The crew lower a 25 kg drain crawler on a yoke, and unhook it from the street. One hook on each side holds the yoke. Take the crawler's middle axle as zero, forward and up as positive.

The hook stands on a flat pad, 84 long and 52 high, centred on the axle; screws may go through it into the hull. The yoke's bar is 10 x 6 mm in section and leans at varying angles. It comes in from behind, then up, and must hang 13 mm forward with its top at 113. Each hook takes 370 N in a snatch.

The same part holds down a thin ring round the axle, 34.7 mm across, and leaves room for a rubber seal 23 mm across that turns with the axle and stands 4.5 mm out from the pad. The axle itself, 17 mm across there, runs on to 22 mm from the pad. Tyres begin 70 mm fore and aft. Nothing may stand above 150. Sewage and knocks. 400 a year.

The load stays in one plane, so a flat profile does the whole job. I cut it from 8 mm stainless 304 plate, which needs no tooling and no coating to chip. Cut plate has sharp edges and the crew handle it, so the outline and the windows are rounded by 0.5 mm on both faces. The three round holes are only deburred: their rims seat the screw heads and hold the thin ring.

The throat is 12 mm wide. The bar's diagonal is 11.7 mm, so it can lie there at any lean. It opens downward, with a long lip behind it, so a bar under load can't leave. The lip's inner edge slopes at 58° and guides the bar up.

About 14 mm of plate lies over the throat. The leg in front has two windows to save weight. The strip beside the throat, 7 x 8 mm, carries most: roughly 460 N, or 8 MPa before local bending.

A 25 mm hole clears the rotating seal by 1 mm all round and shelters it in the plate's thickness, while its rim holds the thin ring down. Two M6 screws sit diagonally, 26 mm fore and aft and 11 mm up and down.

The model, in CadQuery:

```python
"""Hook. x runs forward and y up, from a point on the floor 80 under the middle axle; z runs through the plate."""

import math
import cadquery as cq

CLEAR = {2: 2.4, 3: 3.4, 4: 4.5, 5: 5.5, 6: 6.6}  # ISO 273
WHEEL_R = 80
AXLE_Z = WHEEL_R
HOOK_T = 8
HOOK_X = 13
HOOK_Z = 187
THROAT_R = 6
HOOK_SCREWS = [(26, 11), (-26, -11)]  # from the middle axle


def outline(points):
    """A closed wire through corners (u, v, r), each rounded to radius r."""
    corners = []
    for before, here, after in zip(points[-1:] + points, points, points[1:] + points[:1]):
        p, r = cq.Vector(*here[:2]), here[2]
        a, b = (cq.Vector(*before[:2]) - p).normalized(), (cq.Vector(*after[:2]) - p).normalized()
        half = a.getAngle(b) / 2
        back = r / math.tan(half)
        middle = p + (a + b).normalized() * (r / math.sin(half) - r)
        corners.append((p + a * back, middle, p + b * back))
    last = corners[-1][2]
    wire = cq.Workplane("XY").moveTo(last.x, last.y)
    for start, middle, end in corners:
        if (start - last).Length > 1e-6:
            wire = wire.lineTo(start.x, start.y)
        wire = wire.threePointArc((middle.x, middle.y), (end.x, end.y))
        last = end
    return wire.close()


hook = (
    outline([(-35, 60, 5), (34, 60, 6), (38, 118, 30), (69, 168, 10), (48, 198, 40), (10, 210, 60), (-24, 199, 30), (-41, 171, 6), (2, 173, 1.5), (HOOK_X - THROAT_R, 181, 3),
             (HOOK_X - THROAT_R, HOOK_Z + THROAT_R, THROAT_R), (HOOK_X + THROAT_R, HOOK_Z + THROAT_R, THROAT_R), (HOOK_X + THROAT_R, 148, 20), (8, 128, 20), (4, 104, 12), (-35, 82, 6)])
    .extrude(HOOK_T)
    .cut(outline([(26, 147, 5), (50, 152, 8), (61, 168, 6), (44, 191, 25), (26, 197, 5)]).extrude(HOOK_T))
    .cut(outline([(13, 103, 4), (30, 103, 4), (31, 121, 20), (43, 143, 3), (22, 139, 4), (15, 126, 10)]).extrude(HOOK_T))
)

# The crew handle it: outline and windows are rounded on both faces; the round holes keep their full rims as seats
hook = hook.faces("|Z").edges().fillet(0.5)
hook = (
    hook.faces(">Z").workplane(origin=(0, 0, 0))
    .pushPoints([(0, AXLE_Z)]).hole(25)  # shelters the V-ring
    .pushPoints([(u, AXLE_Z + v) for u, v in HOOK_SCREWS]).hole(CLEAR[6])
)

result = hook
```
